- Holds a drone's motor and rotor bearings at their gear distance; 200,000 a year.
- Datum: rotor axis, x outward, z up from the arm's joint.
- Motor: 8.5 mm can, axis x -13.2, top z 2. It gives off about 1.8 W of heat in hover. Two 0.9 mm leads rise 4.65 mm behind its axis.
- Bearings 2 x 5 x 2.5: lowest face z -7, highest z 4.3.
- The arm clamps a 1.2 mm thickness below z 0 at x 4.8, y ±10.3, with 1.7 mm screws.
- The arm's deck is at z 3.3, with holes 7.4 mm across at the rotor and 6 at the motor. The tube round the motor is 12.1 mm inside at z -4.3 and narrows below.
- Lamp board: top z -3.5, 1.7 mm screw at x 7.7, y 4.2.
- A lens needs holding down at x 2.1, y ±5.1, z -10.1 (2 mm spots) and x 11 to 12, y ±2.2, z -4.5.
- Rotor: 0.66 N lift, 8.5 mN m.

Gear mesh depends on the 13.2 mm between the axes, so one piece holds both. The motor is warm and only pressed in. Plain nylon would creep and loosen, so I use PA6 with 30% glass, moulded.

The base is a 1.2 mm plate that the arm clamps at two ears. A tube about 7.3 mm across rises through the deck's 7.4 mm hole. It has a 4.96 mm seat at each end, and each bearing is pressed in against a shoulder. The lower shoulder takes the rotor's lift.

The motor's socket is bored 8.41 mm and grips the can over 5.8 mm, above a 0.5 mm lead-in. Below the plate it is slotted on the side away from the rotor, where the leads rise. Webs 1 mm thick tie the tube to socket and ears, against the gears' push.

Two fingers and a bar reach down to hold the lens, and a boss takes the lamp board, so neither needs a fixing of its own in the arm.

CAD program (CadQuery, mm):

```python
"""Carrier. Holds motor and rotor bearings at their centre distance. Glass-filled, it keeps its grip on the motor in damp and heat.

Drawn from the arm's pivot, at the height of the feet: the rotor axis is at x 50.5 and the arm's joint at z 30.5.
"""

import math
import cadquery as cq

WALL, DRAFT = 1, 1
BORE_DRAFT = 0.6
PILOT_D, CLEAR_D, BOSS_D = 1.3, 1.9, 3.8
ARM = 50.5  # pivot to rotor shaft
ARM_LOW, ARM_SEAM, ARM_HIGH = 26.2, 30.5, 34.8
MODULE = 0.4
PINION_TEETH = 9
GEAR_TEETH = 57
MOTOR_X = ARM - MODULE * (PINION_TEETH + GEAR_TEETH) / 2
CHIN_X = 48.3
CHIN_Z = 14.4
CHIN_SLOPE = 33
POD_SCREW = (55.3, 10.3)
LENS_FINGER = (52.6, 5.1)
FINGER_D = 2
LENS_STAY = (61.55, 62.5, 2.2)
MOTOR_D = 8.5
MOTOR_FACE = 32.5
BEARING_D, BEARING_W, BEARING_Z = 5, 2.5, (23.5, 32.3)  # MR52, 2 x 5 x 2.5
CARRIER_Z = ARM_SEAM - 1.2
BEARING_PRESS = 0.04
GRIP = 0.09
LAMP_AT = (58.2, 0, 27)
LAMP_SCREW_Y = 4.2


def tan(degrees):
    return math.tan(math.radians(degrees))


def block(x0, x1, y0, y1, z0, z1, draft):
    """A rectangular block, leaning in by its draft from z0 toward z1."""
    (low_z, low_inset), (high_z, high_inset) = sorted([(z0, 0), (z1, abs(z1 - z0) * tan(draft))])
    return (
        cq.Workplane("XY", origin=((x0 + x1) / 2, (y0 + y1) / 2, low_z))
        .rect(x1 - x0 - 2 * low_inset, y1 - y0 - 2 * low_inset)
        .workplane(offset=high_z - low_z)
        .rect(x1 - x0 - 2 * high_inset, y1 - y0 - 2 * high_inset)
        .loft(ruled=True)
    )


def turned(profile, x=0, y=0):
    """A solid of revolution about an upright axis, from (radius, z)."""
    return cq.Workplane("XZ", origin=(x, y, 0)).polyline(profile).close().revolve(360, (0, 0, 0), (0, 1, 0))


def post(x, y, d, z0, z1, draft=0):
    """A boss or pin, d across at z0 and leaning in toward z1."""
    return turned([(0, z0), (d / 2, z0), (d / 2 - abs(z1 - z0) * tan(draft), z1), (0, z1)], x, y)


def boss(x, y, tip, root):
    """A screw's boss, thickening from its tip to its root."""
    return post(x, y, BOSS_D, tip, root, -BORE_DRAFT)


def pilot(x, y, mouth, end):
    """A hole for a thread-forming screw, with its lead-in."""
    way, r = math.copysign(1, end - mouth), PILOT_D / 2
    taper = abs(end - mouth) * tan(BORE_DRAFT) if abs(end - mouth) > 4 * PILOT_D else 0
    return turned([(0, mouth), (r + 0.25, mouth), (r + taper / 3, mouth + way * 0.3), (r - taper * 2 / 3, end), (0, end)], x, y)


def over_chin(x, height):
    """The z at x that lies so far above the lens's flat."""
    return CHIN_Z + (x - CHIN_X) * tan(CHIN_SLOPE) + height


def from_rotor(shape, place):
    """A shape drawn along x, set at the rotor axis and turned toward a place."""
    angle = math.degrees(math.atan2(place[1], place[0] - ARM))
    return shape.rotate((0, 0, 0), (0, 0, 1), angle).translate((ARM, 0, 0))


CHIN_WALL = WALL / math.cos(math.radians(CHIN_SLOPE))
LENS_TOP = CHIN_WALL + 1.2
FINGER_Z, STAY_Z = over_chin(LENS_FINGER[0] + FINGER_D / 2 + 0.2, LENS_TOP), over_chin(LENS_STAY[1], LENS_TOP)  # the lens's level seats

mid, seat, low, high = (CARRIER_Z + ARM_SEAM) / 2, (BEARING_D - BEARING_PRESS) / 2, BEARING_Z[0], BEARING_Z[1] + BEARING_W
grip, socket_low = (MOTOR_D - GRIP) / 2, ARM_LOW
lamp = (LAMP_AT[0], LAMP_SCREW_Y)

# The plate's +y half, its corners as (x, y, radius), then the whole
plan = [(49, 5.5, 3), (52.9, 12.6, 2), (57.7, 12.3, 2), (58, 7.5, 1), (61, 6, 2), (LENS_STAY[1], LENS_STAY[2] + 0.5, 0.5)]
carrier = (
    cq.Workplane("XY", origin=(0, 0, CARRIER_Z))
    .polyline([(MOTOR_X, 0), (MOTOR_X, 4.6), *((x, y) for x, y, r in plan), (LENS_STAY[1], 0)])
    .close()
    .extrude(ARM_SEAM - CARRIER_Z)
)
for x, y, r in plan:
    carrier = carrier.edges(cq.selectors.NearestToPointSelector((x, y, mid))).fillet(r)
carrier = carrier.union(carrier.mirror("XZ"))

# Bearing tube, motor socket and the lamp screw's boss
carrier = (
    carrier
    .union(turned([(0, low), (3.55, low), (3.65, mid), (3.58, high), (0, high)], ARM))
    .union(turned([(0, socket_low), (5.3, socket_low), (5.37, mid), (5.3, ARM_HIGH - WALL), (0, ARM_HIGH - WALL)], MOTOR_X))
    .union(boss(*lamp, LAMP_AT[2], mid))
    .union(boss(*lamp, LAMP_AT[2] + 4.8, mid))
)

# Webs from the bearing tube to the motor's socket and to each ear
ear_web = from_rotor(block(3, 9, -0.5, 0.5, mid, ARM_HIGH - WALL - 0.1, BORE_DRAFT), POD_SCREW)
carrier = carrier.union(ear_web).union(ear_web.mirror("XZ"))
for end in (socket_low + 0.3, ARM_HIGH - WALL - 0.1):
    carrier = carrier.union(block(MOTOR_X + 4.8, ARM - 3, -0.5, 0.5, mid, end, BORE_DRAFT))

# Two fingers, webbed to the bearing tube, and a stay stand on the foot lens's seats
finger = post(*LENS_FINGER, FINGER_D, FINGER_Z, mid, -BORE_DRAFT)
finger_web = from_rotor(block(3, 5.3, -0.5, 0.5, mid, low + 0.3, BORE_DRAFT), LENS_FINGER)
for shape in (finger, finger_web):
    carrier = carrier.union(shape).union(shape.mirror("XZ"))
carrier = carrier.union(block(LENS_STAY[0], LENS_STAY[1] - 0.05, -LENS_STAY[2], LENS_STAY[2], STAY_Z, mid, -BORE_DRAFT))

# Bearing seats and motor bore
carrier = carrier.cut(
    turned([(0, low), (seat + 0.3, low), (seat, low + 0.3), (seat, low + BEARING_W), (2.2, low + BEARING_W), (2.15, mid), (2.2, BEARING_Z[1]), (seat, BEARING_Z[1]),
            (seat, high - 0.3), (seat + 0.3, high), (0, high)], ARM)
)
carrier = carrier.cut(
    turned([(0, socket_low), (grip + 0.3, socket_low), (grip, socket_low + 0.5), (grip, MOTOR_FACE), (2.8, MOTOR_FACE), (2.8, ARM_HIGH), (0, ARM_HIGH)], MOTOR_X)
)
carrier = carrier.cut(block(MOTOR_X - 7, MOTOR_X - 3, -2.2, 2.2, socket_low - 1, CARRIER_Z, DRAFT))  # way for the motor's leads

# Screw holes
ear_holes = (
    cq.Workplane("XY", origin=(0, 0, ARM_LOW))
    .pushPoints([POD_SCREW, (POD_SCREW[0], -POD_SCREW[1])])
    .circle(CLEAR_D / 2)
    .extrude(ARM_HIGH - ARM_LOW)
)
carrier = carrier.cut(ear_holes).cut(pilot(*lamp, LAMP_AT[2], ARM_HIGH))

result = carrier
```
